A drone's arm plugs into a socket on the body, and this part draws it home by hand and keeps it there against 13 N m of rocking, outdoors and under vibration; when undone, it must stay on the arm. Measured from the socket's mouth, an M34 x 1.5 male thread runs 18 mm inboard and a body cover begins 21 mm inboard; outboard, the arm's spigot, up to 31.6 mm in diameter, ends at 40 mm and carries an O-ring of 2 mm cord on a 29.3 mm root at 36.5 mm, and beyond it runs the 25 mm arm tube. We need 600 a year.

A nut with an inward lip does the whole job. The 3 mm lip bears on the spigot's end face. Its 25.6 mm hole clears the tube but can't pass the spigot, so the collar stays on the arm.

The part is 63 mm long, from 20 mm inboard of the mouth, 1 mm short of the cover, to 43 mm outboard. Its thread is 23 mm long and covers all 18 mm of the socket's. Behind it, a 34.3 mm relief gives the threading tool its run-out.

Vibration could loosen a hand-tight thread. The bore over the O-ring is therefore 32.5 mm, which leaves 1.6 mm for the 2 mm cord; the squeezed ring drags on the collar.

It is round but for its grip, so it is turned from 6061 bar. The outside tapers from 39 to 36 mm, and three milled flutes, 0.5 mm deep, help the grip.

CAD program (build123d, mm):

```python
"""Collar. z runs outboard from its inboard end, which lies 20 mm inboard of the socket's mouth; x is up."""

from math import sqrt
from build123d import *

COLLAR_L = 63
COLLAR_D = 39
COLLAR_END_D = 36
COLLAR_LIP = 3
COLLAR_THREAD = 23
FLUTE_D, FLUTE_DEPTH, FLUTE_YS = 2.5, 0.5, (-4.5, 0, 4.5)
THREAD_D = 34
THREAD_PITCH = 1.5
TUBE_D = 25
MAX_Z = (Align.CENTER, Align.CENTER, Align.MAX)


def facing(point, way):
    """A place whose z looks along the way."""
    return Plane(origin=point, z_dir=way).location


def half_section(points):
    """For a revolve about z, from (diameter, z) corners."""
    with BuildSketch(Plane.XZ) as section:
        Polygon(*[(d / 2, z) for d, z in points], align=None)
    return section.sketch


def bored(places, d, depth):
    with Locations(*places):
        Cylinder(d / 2, depth, align=MAX_Z, mode=Mode.SUBTRACT)


COLLAR_CORE, COLLAR_RELIEF = THREAD_D - THREAD_PITCH, (THREAD_D + 0.3, 22)
COLLAR_OUTSIDE = [(COLLAR_D - 1, 0), (COLLAR_D, 0.5), (COLLAR_D, 8), (COLLAR_END_D, COLLAR_L - 1.5), (COLLAR_END_D - 3, COLLAR_L)]
COLLAR_HOLE, COLLAR_RAMP = TUBE_D + 0.6, 3


def flute_line(y):
    """Start and end of a grip flute's ball centre, on top of the collar."""
    return [Vector(sqrt((d / 2 + FLUTE_D / 2 - FLUTE_DEPTH) ** 2 - y**2), y, z) for d, z in COLLAR_OUTSIDE[2:4]]


lip, relief_end = COLLAR_L - COLLAR_LIP, COLLAR_THREAD + COLLAR_RELIEF[1]
inside = [(COLLAR_HOLE, COLLAR_L), (COLLAR_HOLE, lip), (COLLAR_CORE, lip), (COLLAR_CORE, relief_end + COLLAR_RAMP), (COLLAR_RELIEF[0], relief_end), (COLLAR_RELIEF[0], COLLAR_THREAD), (THREAD_D, COLLAR_THREAD), (THREAD_D, 0.3), (THREAD_D + 0.6, 0)]
with BuildPart() as collar:
    revolve(half_section(COLLAR_OUTSIDE + inside), Axis.Z)
    for y in FLUTE_YS:
        start, end = flute_line(y)
        way = (end - start).normalized()
        bored([facing(end + way * 4, way)], FLUTE_D, COLLAR_L + 8)

result = collar.part
```
